Between each cylinder and its head, a compressor needs a plate that carries the valves. Sizes are in mm from the bore's centre. Below is a 100 bore with a rim of 150 outside; above, a head with an 88 wide chamber, split along the x axis into suction (−y) and delivery (+y). Four M10 screws pass at 45° on a 124 circle. A suction reed, 20 wide, lies underneath along y = −19 up to x = 34, and hangs on two 4 mm pins at x = −54, y = −24 and −14. A delivery reed, 20 wide, lies on top along y = 19 up to x = 31. Two M5 × 10 screws at x = −27 and −17 hold it, through 3.5 mm of reed and stop. Pressure reaches 11 bar on either side, and the mean piston speed is 1.5 m/s. 800 are needed a year.

Flatness decides here, because both reeds seal straight on the plate. It is laser cut from S235, tapped and reamed, then ground on both faces to 7.8 mm.

That thickness also carries the pressure. As a free disc over the whole bore, the plate sees 1.24 × 1.1 × 50² / 7.8² = 56 MPa before the ports weaken it. The M5 screws reach 6.5 mm deep and so stay inside it.

The suction port is a 32 × 13 mm slot of 380 mm², which keeps the mean air speed near 31 m/s. The delivery port, for denser air, is 24 × 14 mm. Their reeds overlap them by at least 3 mm all round.

The pin holes are reamed to 3.98 mm for a press fit. As they lie off the centre line, the stack goes together one way only.

The model, in OpenSCAD:

```openscad
// Valve plate.

$fn = 96;

M5 = [5, 0.8];
SIDES = [-1, 1];
DOWEL_TIGHT = 3.98;
TOP_D = 150;
HEAD_PCD = 124;
VALVE_PLATE_T = 7.8;
VALVE_Y = 19;
SUCTION_PORT = [32, 13];
DELIVERY_PORT = [24, 14];
PORT_X = 14;
REED_SCREW_X = [-27, -17];
VALVE_PINS = [for (s = SIDES) [-54, s * 5 - VALVE_Y]];  // they hold the suction reed, and let plate, gaskets and head go on one way only

// size = [overall length, width]
module slot(size) {
    hull()
        for (s = SIDES)
            translate([s * (size[0] - size[1]) / 2, 0])
                circle(d = size[1]);
}

module valve_plate() {
    linear_extrude(VALVE_PLATE_T)
        difference() {
            circle(d = TOP_D, $fn = 360);

            for (a = [45 : 90 : 315])
                rotate(a)
                    translate([HEAD_PCD / 2, 0])
                        circle(d = 11);

            translate([PORT_X, -VALVE_Y])
                slot(SUCTION_PORT);

            translate([PORT_X, VALVE_Y])
                slot(DELIVERY_PORT);

            for (x = REED_SCREW_X)
                translate([x, VALVE_Y])
                    circle(d = M5[0]);

            for (p = VALVE_PINS)
                translate(p)
                    circle(d = DOWEL_TIGHT);
        }
}

valve_plate();
```
